- Datum: pivot axis; x points away from the chain, −z toward the carriage's mounting face.
- Job: fastens the moving end of a cable drag chain to a carriage and carries the last link's pivot.
- The last link comes from −x. Its cheeks are 24 mm apart inside and 28 mm outside, with 6 mm holes and noses of 9.35 mm radius about the pivot.
- Between its cheeks, from 5.7 mm radius outward, the link has a stop tooth on each side, its flank 5° above −x. Its floor ends at x = −3.2 mm.
- The link must stop at 42° toward +z. The unsupported run arches, so the link must also tip 5.2° toward −z.
- Two countersunk M3 screws, 12 mm apart across the chain, hold the bracket to a flat face.
- Users fit and renew 3.6 × 1.2 mm cable ties with it screwed down.
- Pull: 100 N along the chain. Dry, 0 to 70 °C. Yearly need: 50,000.

The link's cheeks go outside, so the bracket's go inside: 23.6 mm across and about 1.8 mm thick, with a 5.75 mm pin on each. It is injection moulded in PA6-GF30, with slides for pins and notches.

Each pin takes 50 N over about 1.3 mm of full contact, or 6.7 MPa. The side that enters first carries no pull, so it has a 45° bevel. The pin's lower half falls away by 12° to lie flat on the link's cheek as that leans outward.

A notch in each cheek's tail meets the link's tooth at 42°. The heel below it is relieved by 7°, which lets the link tip back 6.7°, more than the 5.2° asked. A square heel would pry on the bracket.

Behind x = 10.3 mm, about 1 mm clear of the link's nose, the wall jogs outward and stays near 2 mm thick.

The 3 mm sole has flush countersinks. Three T-shaped tabs, 1.4 mm above the mounting face and open at the end, take the ties.

CAD program (FreeCAD, mm):

```python
"""Pin bracket."""

import FreeCAD as App
import Part
from FreeCAD import Vector
from math import asin, cos, degrees, radians, sin, sqrt, tan

pitch = 20
height = 19
inner_width = 20
width = inner_width + 8
bend_radius = 28
swing = degrees(2 * asin(pitch / 2 / bend_radius))
wall = 2
floor_z = wall - height / 2
play = 0.2
mould_draft = 0.5
edge_break = 0.3
crown = 0.15  # the link's edges fall away from its parting line, for draft
nose_r = height / 2 - crown
hole_d = 6
pin_play = 0.25
pin_d = hole_d - pin_play
pin_chamfer = 0.3
pin_bevel = 0.9  # lead-in on the side that carries no pull
pin_slope, pin_slope_z = 12, 0.4  # below this height the pin's end falls away, so that it lies flat on the leaning cheek as it snaps in
pin_sunk = 0.3
dimple_d, dimple_depth = 2.4, 0.5
mouth_y = width / 2 - wall  # inside of the outer cheeks
cheek_y = mouth_y - play  # outside of the inner cheeks
heel = 3.2  # stop against tipping back, on the chain's side of the pin
hub_r = 5.5
tooth_angle = 175  # flank of the radius stop
recess_width, recess_depth = 4, 0.4  # sinks the gate marks below the faces that bear
bar_x = 7.3  # where the channel's floor begins to rise
lug_y = 7.5
ease = 0.5  # edges that the cables pass over
bracket_length = 29.5
tip_height, tip_r, tip_draft = 11.5, 2.5, 3
slope_start = 60  # angle on the nose at which the sloping edge begins
step_x = 10.3
sole = 3
mount_z = -9.9  # the mounting face lies below the swing of the link's nose
sole_z = mount_z + sole
heel_relief = 7  # lets the cambered run rise from a level pin bracket
screw_x, screw_spacing, screw_d, screw_head_d = 17, 12, 3.5, 6.8  # ISO 10642 M3
tabs, tab_pitch, tab_length, tab_neck = 3, 7, 6.5, 3.5  # T-shaped tabs for 3.6 x 1.2 cable ties
tab_head, tab_head_length, tie_room = 5.5, 2, 1.4
comb_x, comb_width = bracket_length - tab_length, (tabs + 1) * tab_pitch - tab_head
reach = height  # cuts run out this far from a pivot


def polar(r, angle):
    return Vector(r * cos(radians(angle)), 0, r * sin(radians(angle)))


def polygon(*corners):
    """A flat face from its corners."""
    return Part.Face(Part.makePolygon([*corners, corners[0]]))


def extrude_across(face, across):
    """Extrudes a face in the XZ plane evenly to both sides."""
    return face.translated(Vector(0, -across / 2, 0)).extrude(Vector(0, across, 0))


def heel_face(r, angle):
    """Ends of the heel's face, from a hub of radius r outward, turned about the pivot."""
    turn = App.Rotation(Vector(0, -1, 0), angle)
    return [turn.multVec(Vector(-heel, 0, z)) for z in (-sqrt(r**2 - heel**2), -reach)]


def notch(relief=0):
    """Cut in the inner cheek's tail: the heel stops the link as it tips back, the upper flank at full bend"""
    low, foot = heel_face(hub_r, relief)
    flank = tooth_angle - swing
    arc = Part.Arc(low, Vector(-hub_r, 0, 0), polar(hub_r, flank)).toShape()
    lines = Part.makePolygon([polar(hub_r, flank), polar(reach, flank), Vector(-reach, 0, -reach), foot, low])
    return Part.Face(Part.Wire([arc, *lines.Edges]))


def pins():
    """Both pivot pins, with chamfered and dimpled ends and a bevel on the side that goes in first."""
    end, r = width / 2 - pin_sunk, pin_d / 2
    pin = polygon(
        Vector(0, cheek_y, 0), Vector(r, cheek_y, 0), Vector(r, end - pin_chamfer, 0), Vector(r - pin_chamfer, end, 0),
        Vector(dimple_d / 2, end, 0), Vector(dimple_d / 2 - dimple_depth, end - dimple_depth, 0),
        Vector(0, end - dimple_depth, 0),
    ).revolve(Vector(0, 0, 0), Vector(0, 1, 0), 360)

    bevel_y = end - pin_bevel
    bevel = polygon(
        Vector(-2 * r, bevel_y - r, -pin_d), Vector(0, bevel_y + r, -pin_d), Vector(-2 * r, bevel_y + r, -pin_d)
    ).extrude(Vector(0, 0, 2 * pin_d))

    fall = tan(radians(pin_slope))
    slope = polygon(
        Vector(-pin_d, end - fall * (pin_d + pin_slope_z), -pin_d), Vector(-pin_d, end + fall * (pin_d - pin_slope_z), pin_d),
        Vector(-pin_d, end + pin_d, pin_d), Vector(-pin_d, end + pin_d, -pin_d)
    ).extrude(Vector(2 * pin_d, 0, 0))

    pin = pin.cut(bevel).cut(slope)
    return [pin, pin.mirror(Vector(0, 0, 0), Vector(0, 1, 0))]


def plan(*corners):
    """An outline that is symmetric about the chain's middle, from its corners (x, y) on one side."""
    points = [Vector(x, -y, 0) for x, y in corners] + [Vector(x, y, 0) for x, y in reversed(corners)]
    return Part.makePolygon(points + points[:1])


def bevels(z, across, *ends):
    """Cuts that ease a floor's ends, so that they don't chafe the cables"""
    return Part.makeCompound([
        extrude_across(polygon(Vector(x + ease, 0, z), Vector(x, 0, z + ease), Vector(x - ease, 0, z), Vector(x, 0, z - ease)), across)
        for x in ends
    ])


def bracket_blank():
    """The bracket's outline, channel, screw holes and tie comb."""
    tip = Vector(bracket_length - tip_height * tan(radians(tip_draft)), 0, tip_height - nose_r)
    nose = Part.Arc(polar(nose_r, slope_start), Vector(-nose_r, 0, 0), Vector(0, 0, -nose_r)).toShape()
    lines = Part.makePolygon([
        Vector(0, 0, -nose_r), Vector(heel, 0, mount_z), Vector(bracket_length, 0, mount_z), tip, polar(nose_r, slope_start)
    ])
    blank = extrude_across(Part.Face(Part.Wire([nose, *lines.Edges])), width)
    blank = blank.makeFillet(tip_r, [e for e in blank.Edges if e.CenterOfMass.distanceToPoint(tip) < 0.01])
    blank = blank.makeChamfer(edge_break, [e for e in blank.Edges if abs(e.CenterOfMass.y) > width / 2 - 0.01])

    # Channel: it starts as a link's, then its floor rises to the sole and it widens to keep the walls even
    outline = plan((-reach, inner_width / 2), (step_x + wall / 2, inner_width / 2), (step_x + 1.5 * wall, mouth_y), (2 * reach, mouth_y))
    rim = outline.makeOffset2D(height * tan(radians(mould_draft)), join=2).translated(Vector(0, 0, height))
    channel = Part.makeLoft([outline, rim], True, True).translated(Vector(0, 0, floor_z))
    rise = polygon(Vector(bar_x, 0, floor_z), Vector(3 * reach, 0, floor_z), Vector(3 * reach, 0, sole_z), Vector(step_x, 0, sole_z))
    channel = channel.cut(extrude_across(rise, width)).removeSplitter()
    channel = channel.makeFillet(wall / 2, [
        e for e in channel.Edges
        if e.CenterOfMass.z < sole_z + 0.01 and abs(e.CenterOfMass.y) > lug_y and e.BoundBox.XLength > ease
    ])
    blank = blank.cut(channel)
    blank = blank.cut(bevels(sole_z, tabs * tab_pitch, bracket_length))

    down = Vector(0, 0, -1)
    for y in (-screw_spacing / 2, screw_spacing / 2):
        top = Vector(screw_x, y, sole_z)
        blank = blank.cut(Part.makeCylinder(screw_d / 2, 2 * sole, top, down))
        blank = blank.cut(Part.makeCone(screw_head_d / 2, 0, screw_head_d / 2, top, down))
    blank = blank.cut(Part.makeCylinder(recess_width / 2, 2 * recess_depth, Vector(step_x, 0, mount_z - recess_depth)))

    # Tie comb: open at the end and clear of the mounting face, so ties slip on with the bracket screwed down
    corner = Vector(comb_x, -comb_width / 2, mount_z)
    blank = blank.cut(Part.makeBox(tab_length, comb_width, tie_room, corner))
    gaps = Part.makeBox(tab_length, comb_width, 2 * sole, corner)
    for i in range(tabs):
        y = (i - (tabs - 1) / 2) * tab_pitch
        gaps = gaps.cut(Part.makeBox(tab_length, tab_neck, 2 * sole, Vector(comb_x, y - tab_neck / 2, mount_z)))
        gaps = gaps.cut(Part.makeBox(tab_head_length, tab_head, 2 * sole, Vector(bracket_length - tab_head_length, y - tab_head / 2, mount_z)))
    return blank.cut(gaps).removeSplitter()


bracket = bracket_blank()

# Inner cheeks, with a link's pins and radius stop and a relieved heel
for y in (-width / 2, cheek_y):
    bracket = bracket.cut(Part.makeBox(2 * reach, width / 2 - cheek_y, 2 * reach, Vector(step_x - 2 * reach, y, -reach)))
bracket = bracket.cut(extrude_across(notch(heel_relief), width))
bracket = bracket.cut(bevels(floor_z, inner_width - wall, -heel - floor_z * tan(radians(heel_relief))))
bracket = bracket.fuse(pins()).removeSplitter()

result = bracket
Part.show(result)
```
